Four wheel units go into the one robot built each year, and each has a short upright shaft that runs in two ball bearings. Something has to keep the bearings' inner rings apart.

- Shaft: 8 mm.
- Bearings: 8 × 19 × 6 mm, rings flush on both sides. The face of the inner ring is 11.5 mm across.
- The outer rings are pressed in from opposite ends, toward two shoulders that stand 10.6 mm apart. The lower ring rests on its shoulder; the upper one may stand off by up to 0.2 mm.
- The bore between the shoulders is 16.5 mm.
- An M4 screw in the shaft's end clamps the whole stack with up to 3 kN. None of that may pass through the balls.

The clamp force must run from inner ring to inner ring, so the spacer has to be slightly longer than the distance between the shoulders. I make it 10.7 mm against 10.6. The upper outer ring then stands 0.1 mm off its shoulder, and tightening the screw can't load the balls.

It is a plain sleeve, drilled and parted off 303 stainless bar. The outside is 11 mm, which stays within the 11.5 mm ring face and clear of the outer ring. The bore is 8.2 mm, to slip over the shaft.

That leaves 42 mm² of section: 3,000 N / 42 mm² = 71 MPa, well below yield for this steel. Acetal would creep at that stress and let the screw go slack. The ends have no chamfer, so the whole narrow face bears on the rings.

CAD program (FreeCAD, mm):

```python
"""Bearing spacer. Stands between the inner rings of the bevel shaft, and takes the pull of its end screw."""

import FreeCAD as App
import Part
from FreeCAD import Vector

BEVEL_W = 6
TURRET_Z = 77.8
STEER_GEAR_Z = 89.5
STEER_GEAR_W = 6
STEER_TOP = STEER_GEAR_Z + STEER_GEAR_W
MAGNET_H = 5
DECK_TOP = STEER_TOP + MAGNET_H

outside = 11
bore = 8.2
length = DECK_TOP - TURRET_Z - 2 * BEVEL_W

part = Part.makeCylinder(outside / 2, length)
part = part.cut(Part.makeCylinder(bore / 2, length + 2, Vector(0, 0, -1)))

result = part
Part.show(result)
```
